This gear wheel passes a motor's torque to the outermost of three concentric shafts in a robot's forearm. Measure along the shaft from the rear face of the shaft's bearing (6010), which the wheel's hub must touch on the inner ring only.

- Shaft: 50 mm, ending at 23, with a key 8 wide and 5 high, 18 long.
- Round the hub: a retainer of 72 mm bore up to 14.1, with screw heads on a 96 mm circle up to 20.1.
- Motor pinion: module 2, 36 teeth, 86 mm away, teeth from 24 to 44.
- The next shaft inward, 38 mm, runs in a 35 x 62 x 9 bearing whose outer ring floats in this wheel and ends at 44. A 38 x 62 x 7 lip seal sits ahead of it.

Peak torque is 40 N m, at up to 1,365 rpm, in grease. Low backlash matters. 200 a year.

An 86 mm centre distance with a 36-tooth pinion of module 2 leaves 50 teeth, 20 mm wide. The wheel is turned and hobbed from 16MnCr5 and case-hardened; bore and bearing seat are then ground, and the flanks go out for grinding, which keeps the backlash small.

One 62 mm bore, 20 deep, under the teeth takes both seal and bearing, so they need no housing of their own. It still leaves 16.5 mm of metal below the tooth roots.

The hub grows in steps. It is 59 mm where it touches the bearing, so that it stays on the inner ring. It is then 68 inside the retainer, 2 mm clear all round, and 76 behind it.

The key sees 40 N m / 25 mm = 1.6 kN. On 10 mm of straight flank, 2.25 high, that is 71 MPa. The keyway ends 3.5 mm inside the radius of the seal's seat and doesn't cut its wall. It does run out through the floor of that bore, where grease could creep past the seal. The wheel is therefore set on the shaft with retaining compound, which fills the keyway and also keeps the hub against the bearing.

The part in CadQuery (millimetres):

```python
"""Roll wheel. As in the brief, z runs rearward along the shaft, but it starts at the wrist's centre: the bearing's rear face lies at z = 828."""

import math
import cadquery as cq


def polar(radius, angle):
    return radius * math.cos(math.radians(angle)), radius * math.sin(math.radians(angle))


PRESSURE_ANGLE = 20
SPUR_THINNING = 0.045
TUBE_KEY = (8, 5, 18)
WHEEL_X = (828, 852, 872)  # hub, start and end of the teeth

module, teeth = 2, 50
pitch = module * teeth / 2
tip = pitch + module
thinning = SPUR_THINNING * module


def chamfered(points):
    """The points of a polygon whose corners (r, z, c) are chamfered."""
    result = []
    for before, (u, v, *c), after in zip(points[-1:] + points, points, points[1:] + points[:1]):
        for other in (before, after) if c else ():
            part = c[0] / math.dist((u, v), other[:2])
            result.append((u + (other[0] - u) * part, v + (other[1] - v) * part))
        result += [] if c else [(u, v)]
    return result


def key_depths(key):
    """Depth of the seat in the shaft and of the way in the hub."""
    return key[1] * 0.55, key[1] * 0.45 + 0.2


def tooth_half(radius):
    """Half the angle that an involute tooth takes at a radius, in degrees."""
    pressure = math.radians(PRESSURE_ANGLE)
    angle = math.acos(min(1, pitch * math.cos(pressure) / radius))
    return math.degrees(math.pi / 2 / teeth - thinning / 2 / pitch + math.tan(pressure) - pressure - math.tan(angle) + angle)


hub, start, end = WHEEL_X
bore = 50
WHEEL_SEAT_R = 62 / 2
profile = [
    (bore / 2, hub, 0.5), (29.5, hub), (29.5, hub + 1.5), (34, hub + 1.5, 0.5), (34, start - 7), (38, start - 7, 0.5), (38, start),
    (tip, start, 0.5), (tip, end, 0.5), (WHEEL_SEAT_R, end, 0.5), (WHEEL_SEAT_R, start), (bore / 2, start, 0.5)]

# (radius, half angle) at root, foot, pitch circle and tip
root, foot = pitch - 1.25 * module, pitch - 0.85 * module
root_half = tooth_half(foot) + math.degrees(0.14 * module / root)
flank = [(root, root_half)] + [(r, tooth_half(r)) for r in (foot, pitch, tip + 0.2)]

wheel = cq.Workplane("XZ").polyline(chamfered(profile)).close().revolve(360, (0, 0), (0, 1))

gaps = cq.Workplane("XY", origin=(0, 0, start)).circle(tip + 2).moveTo(*polar(root, -root_half))
for k in range(teeth):
    rise, fall = ([polar(r, 360 * k / teeth + side * half) for r, half in flank] for side in (-1, 1))
    following = polar(root, 360 * (k + 1) / teeth - root_half)
    gaps = (
        gaps.lineTo(*rise[1])
        .threePointArc(rise[2], rise[3])
        .lineTo(*fall[3])
        .threePointArc(fall[2], fall[1])
        .lineTo(*fall[0])
        .lineTo(*following)
    )
gaps = gaps.close().extrude(end - start)

keyway = cq.Workplane("XY").box(bore / 2 + key_depths(TUBE_KEY)[1], TUBE_KEY[0], 2000, centered=(False, True, True))

result = wheel.cut(gaps).cut(keyway)
```
